One long side of a laboratory instrument's base, 398 mm long and 190 mm high, needs a panel that also ties the front and rear panels together and takes an M4 earth stud. With x inward from the inner face of the deck's turned-down edge, y from mid-length and z up from the base's underside, the floor pan's upstand stands at x 1.5 up to z 30, with M4 nuts at y ±146, z 21; M3 screws enter through the deck's edge at y ±146, z 181.5, under a bend that ends at z 187; and M3 screws (at one corner of the base, a stud) come through the front and rear panels, whose inner faces lie at y ±197.5, at x 10, z 19 and 174. On one side of the base, the front panel also carries two nuts of its own, 6.3 mm across and 1.5 mm high, on its inner face at x 10, z 7 and 183. Both sides of 120 instruments a year need one, 240 in all, on benches where oil is spilt.

The panel has to give threads to three neighbours and fit a 1.5 mm gap between pan and deck edge. Laser-cut and folded DC01 sheet of 1.5 mm does both, with powder coat against spills. The coat would insulate the earth lug, so the return's inner face is masked 10 mm across round the stud, and the lug's 8 mm toothed washer bears on bare steel.

Each end turns in by 20 mm, with its outer face at y ±197.5, so the front and rear panels lie flat on it. A thread cut in the sheet would have only three turns of M3, so clinch nuts go into 4.2 mm holes: four in the returns and two under the deck's edge. On the right side, one return hole takes the front panel's stud instead. The pan's M4 screws get 4.8 mm holes, because folds stray by about 0.3 mm. The top edge ends at z 186.5, half a millimetre short of the deck's bend. The returns run only from z 14 to 179.5, between the front panel's own nuts, and clear the upper one by 0.35 mm.

Apart from the earth stud's hole in one return, everything is symmetrical about mid-length. The same panel, turned round, closes the other side.

The part in CadQuery (millimetres):

```python
"""Side panel."""

import math

import cadquery as cq

WIDE_CLEAR = {3: 3.8, 4: 4.8}  # across folds, which stray by 0.3
CLINCH = {3: (4.2, 6.3, 1.5), 4: (5.4, 7.9, 2), 6: (8.7, 11, 4)}  # hole, body, height
STUD_HOLE = 4
DEPTH = 398
BASE_H = 190
PANEL_T = 1.5
SIDE_LOW, SIDE_TOP, RETURN_W, RETURN_TOP = 14, BASE_H - 3.5, 20, BASE_H - 10.5
SIDE_SCREW_Y, PAN_SCREW_Z, DECK_SCREW_Z = (-146, 146), 21, BASE_H - 8.5
PANEL_SCREW_X, PANEL_SCREW_Z = 10, (19, 174)
SIDE_STUD = (10, 60)


def flange(y, low, top, width, t):
    """A square bend of inner radius t from the upright line at y on a sheet's outer face, and the flange beyond it."""
    c = math.sqrt(0.5)
    return (
        cq.Workplane("XY", origin=(0, 0, low))
        .moveTo(0, y)
        .threePointArc((2 * t * (1 - c), y + 2 * t * c), (2 * t, y + 2 * t))
        .lineTo(width, y + 2 * t)
        .lineTo(width, y + t)
        .lineTo(2 * t, y + t)
        .threePointArc((2 * t - t * c, y + t * c), (t, y))
        .close()
        .extrude(top - low)
    )


half = DEPTH / 2 - 3 * PANEL_T
side_return = flange(half, SIDE_LOW, RETURN_TOP, RETURN_W, PANEL_T)
panel = (
    cq.Workplane("XY", origin=(0, 0, SIDE_LOW))
    .box(PANEL_T, 2 * half, SIDE_TOP - SIDE_LOW, centered=(False, True, False))
    .union(side_return)
    .union(side_return.mirror("XZ"))
)

# Holes in the returns
panel = (
    panel.copyWorkplane(cq.Workplane("XZ"))
    .pushPoints([(PANEL_SCREW_X, z) for z in PANEL_SCREW_Z])
    .circle(CLINCH[3][0] / 2)
    .cutThruAll()
)
panel = (
    panel.copyWorkplane(cq.Workplane("XZ"))
    .pushPoints([SIDE_STUD])
    .circle(STUD_HOLE / 2)
    .cutBlind(-DEPTH / 2)
)

# Holes in the side
panel = (
    panel.copyWorkplane(cq.Workplane("YZ"))
    .pushPoints([(y, PAN_SCREW_Z) for y in SIDE_SCREW_Y])
    .circle(WIDE_CLEAR[4] / 2)
    .cutBlind(PANEL_T)
)
panel = (
    panel.copyWorkplane(cq.Workplane("YZ"))
    .pushPoints([(y, DECK_SCREW_Z) for y in SIDE_SCREW_Y])
    .circle(CLINCH[3][0] / 2)
    .cutBlind(PANEL_T)
)

result = panel
```
